We need the beam that carries three wheel axles inside a mower's right-hand rubber track and joins them to the frame. Datum: middle axle, on the track's centre plane; x toward the frame, y rearward, z up.

- Axles: y 0 and 329; the front one adjusts from y −333 to −271. M12 bolts clamp their outer ends against a face at x −44.
- Frame plate: flat face at x 100, from y −218 to 379.
- Separate inner cheek: 4 mm thick, centred at x 46, with 30 mm tabs at y −250, 0 and 270.
- Wheels: 148 mm diameter, 24 mm wide.
- Track tensioner: welded outside at y −210, axle height.
- Track guide lugs: up to z −52.
- Drive bracket: stands at z 36, y 104 to 274. Gussets stand there too, at y −201 and 62.

Worst load: the machine's full 1,960 N on this track. Outdoor use, mud and stones. 500 a year.

The axles need a vertical face and the frame needs a horizontal shelf, so one 4 mm S235 sheet is laser cut and folded once. The shelf's top is at z 36, under the bracket. The outer cheek drops to z −36, which leaves 16 mm above the guide lugs.

The full load acts 100 mm from the frame: 196 N·m. The welded root is 570 mm long, with a section modulus of 570 × 4² / 6 = 1,520 mm³. That gives 129 MPa if the load spreads evenly, before the gussets help.

The wheels rise through the shelf, so it has openings 34 mm wide, 5 mm clear on each side. The front axle gets a slot 13 mm wide and 114 mm long; the other two get 13 mm holes. Three slots take the inner cheek's tabs and place it for welding. The outer cheek also has three arrow-shaped cut-outs.

CAD program (build123d, mm):

```python
"""Right track beam."""

import math
from build123d import *

BEAM_T = 4
EDGE_BREAK = 0.3  # blanks too long for the tumbler are brushed on both faces before they are folded
CLEAR = {3: 3.4, 4: 4.5, 5: 5.5, 6: 6.6, 8: 9, 10: 11, 12: 13}  # clearance holes by thread
SIDE_X = 310
TAB_L, TAB_PLAY = 30, 0.3  # tabs and their slots set the pieces for welding
TRACK_X = 410
TRACK_PITCH = 60
TRACK_LINKS = 32
REAR_BOW_R = 480  # the stiff track bows out between sprocket and rear idler
CARCASS_T = 14
CORD_DEPTH = 5
TREAD_H = 16
WHEEL_R = 74
AXLE_Z = TREAD_H + CARCASS_T + WHEEL_R
REAR_AXLE_Y = 329
DRIVE_Y, DRIVE_Z = 189, 279
SPROCKET_R = 100
BEAM_IN, BEAM_TOP, BEAM_LOW, BEAM_EAR_R = 44, 36, -36, 31  # from the middle roller's centre
BEAM_Y, BEAM_TOP_Y, BEAM_ROOT_Y = (-368, 363), (-328, 318), -218
BEAM_HEEL_Y = 352  # rear end of the shelf's welded edge on the frame plate
AXLE_SLOT, WHEEL_SLOT_W, WHEEL_SLOTS = (-340, -226), 34, (-180, 76, 217)
ARROW_Y = (-105, 97, 243)
CHEEK_TABS = (-250, 0, 270)


def corner_arcs(points, closed):
    """For each corner (u, v, radius) the start, middle and end of its rounding, and the centre."""
    out = []
    for k, point in enumerate(points):
        here = Vector(point[:2])
        if len(point) < 3 or not point[2] or not closed and k in (0, len(points) - 1):
            out.append((here, None, here, None))
            continue
        back, on = ((Vector(points[(k + step) % len(points)][:2]) - here).normalized() for step in (-1, 1))
        half, inward = math.acos(back.dot(on)) / 2, (back + on).normalized()
        leg, centre = point[2] / math.tan(half), here + inward * point[2] / math.sin(half)
        out.append((here + back * leg, centre - inward * point[2], here + on * leg, centre))
    return out


def rounded_face(points):
    arcs, edges = corner_arcs(points, True), []
    for (start, middle, end, _), following in zip(arcs, arcs[1:] + arcs[:1]):
        if middle is not None:
            edges.append(Edge.make_three_point_arc(start, middle, end))
        if (following[0] - end).length > 1e-6:
            edges.append(Edge.make_line(end, following[0]))
    face = Face(Wire(edges))
    return face if face.normal_at().Z > 0 else -face


def parallel(line, gap):
    """An open line moved to its right by gap, with the corner radii that follow from it."""
    ways = [(Vector(b[:2]) - Vector(a[:2])).normalized() for a, b in zip(line, line[1:])]
    out = []
    for point, before, after in zip(line, ways[:1] + ways, ways + ways[-1:]):
        right = Vector(before.Y + after.Y, -before.X - after.X) / (1 + before.dot(after))
        radius = point[2] + math.copysign(gap, before.cross(after).Z) if len(point) > 2 and point[2] else 0
        out.append((point[0] + gap * right.X, point[1] + gap * right.Y, max(radius, 0)))
    return out


def wrap(circles):
    """Directions in which a band that runs anticlockwise round the circles (u, v, r) meets and leaves each."""
    leave = [math.atan2(b[1] - a[1], b[0] - a[0]) - math.acos((a[2] - b[2]) / math.dist(a[:2], b[:2]))
             for a, b in zip(circles, circles[1:] + circles[:1])]
    return [(meet, meet + (go - meet) % math.tau) for meet, go in zip(leave[-1:] + leave[:-1], leave)]


def band_edges(circles, grow=0):
    ends = [[Vector(u + (r + grow) * math.cos(a), v + (r + grow) * math.sin(a)) for a in (meet, (meet + go) / 2, go)]
            for (u, v, r), (meet, go) in zip(circles, wrap(circles))]
    return [edge for arc, following in zip(ends, ends[1:] + ends[:1])
            for edge in (Edge.make_three_point_arc(*arc), Edge.make_line(arc[2], following[0]))]


class Outline(BaseSketchObject):
    """A polygon whose corners have radii of their own, or the common one."""

    def __init__(self, points, radius=0, mode=Mode.ADD):
        super().__init__(rounded_face([p if len(p) > 2 else (*p, radius) for p in points]), 0, None, mode)


class Folded(BaseSketchObject):
    """The section of a bent sheet that lies to the right of a line; bends have the inside radius given, or one thickness."""

    def __init__(self, line, thickness, radius=None, mode=Mode.ADD):
        near = [line[0]]
        for a, b, c in zip(line, line[1:], line[2:]):
            turns_right = (b[0] - a[0]) * (c[1] - b[1]) < (b[1] - a[1]) * (c[0] - b[0])
            near.append(b if len(b) > 2 else (*b, (radius or thickness) + thickness * turns_right))
        near.append(line[-1])
        super().__init__(rounded_face(near + parallel(near, thickness)[::-1]), 0, None, mode)


def cut_edges(sheet, holes):
    """The edges of the outline and the cut-outs on both faces of a folded sheet, with or without those of its round holes."""
    owners = {}
    for face in sheet.faces():
        for edge in face.edges():
            owners.setdefault(edge, []).append(face)
    skin, rim = list(sheet.faces().sort_by(SortBy.AREA)[-2:]), []
    for face in skin:
        for edge in face.edges():
            other, middle = next(f for f in owners[edge] if f != face), edge @ 0.5
            if face.normal_at(middle).dot(other.normal_at(middle)) < 0.9:
                rim.append(edge)
            elif other not in skin:
                skin.append(other)
    return [edge for edge in rim if holes or not edge.is_closed]


def track_circles(front_y):
    drive, rear = (DRIVE_Y, DRIVE_Z, SPROCKET_R + CORD_DEPTH), (REAR_AXLE_Y, AXLE_Z, WHEEL_R + CORD_DEPTH)
    span, to_drive, to_rear = Vector(rear[:2]) - Vector(drive[:2]), REAR_BOW_R - drive[2] + 0.2, REAR_BOW_R - rear[2] + 0.2
    angle = math.acos((to_drive ** 2 + span.length ** 2 - to_rear ** 2) / (2 * to_drive * span.length))
    bow = Vector(drive[:2]) + span.normalized().rotate(Axis.Z, -math.degrees(angle)) * to_drive
    return [drive, (front_y, *rear[1:]), rear, (bow.X, bow.Y, REAR_BOW_R)]


FRONT_AXLE_Y = min(range(*AXLE_SLOT), key=lambda y: abs(sum(e.length for e in band_edges(track_circles(y))) - TRACK_LINKS * TRACK_PITCH))
AXLE_Y = (FRONT_AXLE_Y, 0, REAR_AXLE_Y)


def beam_cheek_sketch(top):
    ear_top = BEAM_LOW + 2 * BEAM_EAR_R
    with BuildSketch() as cheek:
        with Locations((sum(BEAM_Y) / 2, BEAM_LOW + BEAM_EAR_R)):
            SlotOverall(BEAM_Y[1] - BEAM_Y[0], 2 * BEAM_EAR_R)
        Outline([(BEAM_TOP_Y[0], ear_top - 1), (BEAM_TOP_Y[1], ear_top - 1), (BEAM_TOP_Y[1], top), (BEAM_TOP_Y[0], top)])
        with Locations((sum(AXLE_SLOT) / 2, 0)):
            SlotOverall(AXLE_SLOT[1] - AXLE_SLOT[0], CLEAR[12], mode=Mode.SUBTRACT)
        with Locations(*[(y, 0) for y in AXLE_Y[1:]]):
            Circle(CLEAR[12] / 2, mode=Mode.SUBTRACT)
    return cheek.sketch


def left_track_beam_blank():
    root, face, slot = SIDE_X - TRACK_X, BEAM_IN + BEAM_T, WHEEL_SLOT_W / 2
    (front, rear), flat_x, flat_z = BEAM_TOP_Y, BEAM_IN - BEAM_T, BEAM_TOP - 2 * BEAM_T
    arrow = [(-41, 0), (-29, 5), (-29, 1.6), (15, 1.6), (19, 6), (41, 6), (38, 0)]
    with BuildPart() as beam:
        with BuildSketch(Plane.XY.offset(BEAM_TOP)):
            Outline([(flat_x, front), (flat_x, rear), (slot, rear, 2), (slot, WHEEL_SLOTS[2], slot), (-slot, WHEEL_SLOTS[2], slot),
                     (-slot, rear, 2), (-face - 4, rear, 4), (root + 10, BEAM_HEEL_Y, 4), (root, BEAM_HEEL_Y), (root, BEAM_ROOT_Y), (-face - 8, front, 4),
                     (8 - flat_x, front, 4), (-slot, front + 50, 30),
                     (-slot, WHEEL_SLOTS[0], slot), (slot, WHEEL_SLOTS[0], slot), (slot, front + 50, 30), (flat_x - 8, front, 4)])
            SlotOverall(2 * WHEEL_SLOTS[1], WHEEL_SLOT_W, rotation=90, mode=Mode.SUBTRACT)
            with Locations(*[(-BEAM_IN - BEAM_T / 2, y) for y in CHEEK_TABS]):
                Rectangle(BEAM_T + TAB_PLAY, TAB_L + TAB_PLAY, mode=Mode.SUBTRACT)
        extrude(amount=-BEAM_T)
        with BuildSketch(Plane.XZ.offset(-rear)):
            Folded([(flat_x - 1, BEAM_TOP), (face, BEAM_TOP), (face, flat_z - 1)], BEAM_T)
        extrude(amount=rear - front)
        with BuildSketch(Plane.YZ.offset(BEAM_IN)):
            add(beam_cheek_sketch(flat_z))
            with Locations(*[(y, -2) for y in ARROW_Y]):
                Outline(arrow + [(u, -v) for u, v in arrow[-2:0:-1]], mode=Mode.SUBTRACT)
        extrude(amount=BEAM_T)
    return beam.part


def right_track_beam_blank():
    with BuildPart() as beam:
        add(left_track_beam_blank().mirror(Plane.YZ))
    return beam.part


blank = right_track_beam_blank()
open_holes = False

with BuildPart() as sheet:
    add(blank)
    chamfer(cut_edges(sheet.part, open_holes), EDGE_BREAK)

result = sheet.part
```
